The wafer robot's head rides up and down on one rail. We need the part that ties head, guide and drive together, 24 a year. x counts from the rail's centre, z from the table, y forward from the guide block's face. Heights are for the carrying position; travel is 12 mm down and 4 mm up.

- Guide block: 32 mm wide, centred at z = 120, four M3 threads on a 25 mm square.
- Robot housing: rear face at y = 15, x = ±35, z = 85 to 158, four M5 threads at x = ±27, z = 103 and 137.
- Lead nut's bracket: also at y = 15, x = 45 to 95, z = 138 to 158, two M5 threads at x = 52 and 88, z = 148. The screw is at x = 70.
- Lower stop: a buffer at x = 70, y = 7.5, its top at z = 55.
- Inductive switch, range 2 mm: behind the part at x = 24, z = 65, its nose at y = −5.
- Fixed spine behind: access holes at x = ±27, z = 103 and 137.

The head weighs about 5 kg. The drive peaks at 300 N. Cleanroom.

The faces of guide block, housing and bracket lie in two parallel planes 15 mm apart, so a flat plate is enough: 6061, 130 × 91 × 15 mm, milled and black anodised. It spans x = −35 to 95, from the housing's edge to the bracket's. The lower edge is at z = 67, so it meets the buffer after 12 mm.

The screws come from both sides, and their heads are sunk. Four M3 screws go back into the guide block, sunk because the housing covers them. Four M5 hold the housing and two the bracket. Their heads are sunk in the rear face, and the housing's line up with the spine's access holes.

If the head jams, 300 N act 70 mm from the rail, 21 N m. On a section 15 × 91 mm that is about 1 MPa. The two planes set the thickness, not the load.

A tapped M4 hole at x = 24, z = 75 takes a steel screw as the switch's target. Its 4 mm head passes the nose at 1 mm, 2 mm before the stop.

The model, in FreeCAD:

```python
"""Robot carriage.

x and z count as in the brief, but the guide block's face is at y = -50.
FRONT and BACK are the machine's: FRONT points out of the plate's rear face.
"""

import FreeCAD as App
import Part
from FreeCAD import Vector

FRONT = Vector(0, -1, 0)
BACK = Vector(0, 1, 0)
HEADS = {3: (5.5, 3), 4: (7, 4), 5: (8.5, 5)}
CLEARANCE = {3: 3.4, 4: 4.5, 5: 5.5}
COARSE = {3: 0.5, 4: 0.7, 5: 0.8}
BUFFER = 3
SLIDE_Y = -34
SLIDE_T = 15
MOTOR_BLOCK_H = 42
BRACKET_H = 20
ROBOT_BASE_T = 10
ROBOT_SPINE_TOP = 165
ROBOT_SCREW_AT, ROBOT_BLOCK_Z, ROBOT_DOWN, ROBOT_UP = (70, -16), 120, 12, 4
HOUSING = 70


def grid(dx, dy, x=0, y=0):
    return [(x + i * dx / 2, y + j * dy / 2) for i in (-1, 1) for j in (-1, 1)]


def shifted(offset, screws):
    d, length, way, places = screws
    return d, length, way, [offset + p for p in places]


def bore(d, z0, z1, way, places):
    """Round cutters from z0 to z1 along way, measured from each place."""
    return [Part.makeCylinder(d / 2, z1 - z0, p + way * z0, way) for p in places]


def clear(screws, counterbore):
    """Counterbored clearance holes for the screws."""
    d, length, way, places = screws
    across, high = HEADS[d]
    return (bore(CLEARANCE[d], -length, 0, way, places)
            + bore(across + 1, 0, counterbore, way, places))


def tap(screws):
    """Tapped holes for the screws, four pitches deeper than their tips."""
    d, length, way, places = screws
    return bore(d, -length - 4 * COARSE[d], 0, way, places)


# Screws: diameter, length, direction of the head, places
GUIDE_SCREWS = (3, 14, BACK, [Vector(x, SLIDE_Y + 10.5, z) for x, z in grid(25, 25)])
BRACKET_SCREWS = (5, 20, FRONT, [Vector(x, SLIDE_Y + 5.5, BRACKET_H / 2) for x in (-18, 18)])
FLAG_SCREWS = (4, 8, FRONT, [Vector(24, SLIDE_Y, 8)])
LIFT_DRIVE, LIFT_GUIDE = Vector(*ROBOT_SCREW_AT, 0), Vector(0, ROBOT_SCREW_AT[1], 0)
LIFT_FOOT_Z = ROBOT_BASE_T + MOTOR_BLOCK_H
CARRIAGE_Z, HOUSING_TOP = LIFT_FOOT_Z + BUFFER + ROBOT_DOWN, ROBOT_SPINE_TOP - BUFFER - ROBOT_UP
LIFT_BRACKET = LIFT_DRIVE + Vector(0, 0, HOUSING_TOP - BRACKET_H)
LIFT_BLOCK, LIFT_FLAG = (LIFT_GUIDE + Vector(0, 0, z) for z in (ROBOT_BLOCK_Z, CARRIAGE_Z))
ROBOT_SPINE_X = (-HOUSING / 2, ROBOT_SCREW_AT[0] + 25)
HOUSING_SCREWS = (5, 20, FRONT, [Vector(x, ROBOT_SCREW_AT[1] + SLIDE_Y + 5.5, z) for x, z in grid(54, 34, 0, ROBOT_BLOCK_Z)])


def make_robot_carriage():
    y = ROBOT_SCREW_AT[1] + SLIDE_Y
    x0, x1 = ROBOT_SPINE_X
    carriage = Part.makeBox(x1 - x0, SLIDE_T, HOUSING_TOP - CARRIAGE_Z, Vector(x0, y, CARRIAGE_Z))
    holes = clear(shifted(LIFT_BLOCK, GUIDE_SCREWS), 5)
    holes += clear(shifted(LIFT_BRACKET, BRACKET_SCREWS), 6)
    holes += clear(HOUSING_SCREWS, 6)
    holes += tap(shifted(LIFT_FLAG, FLAG_SCREWS))
    return carriage.cut(holes)


result = make_robot_carriage()
Part.show(result)
```
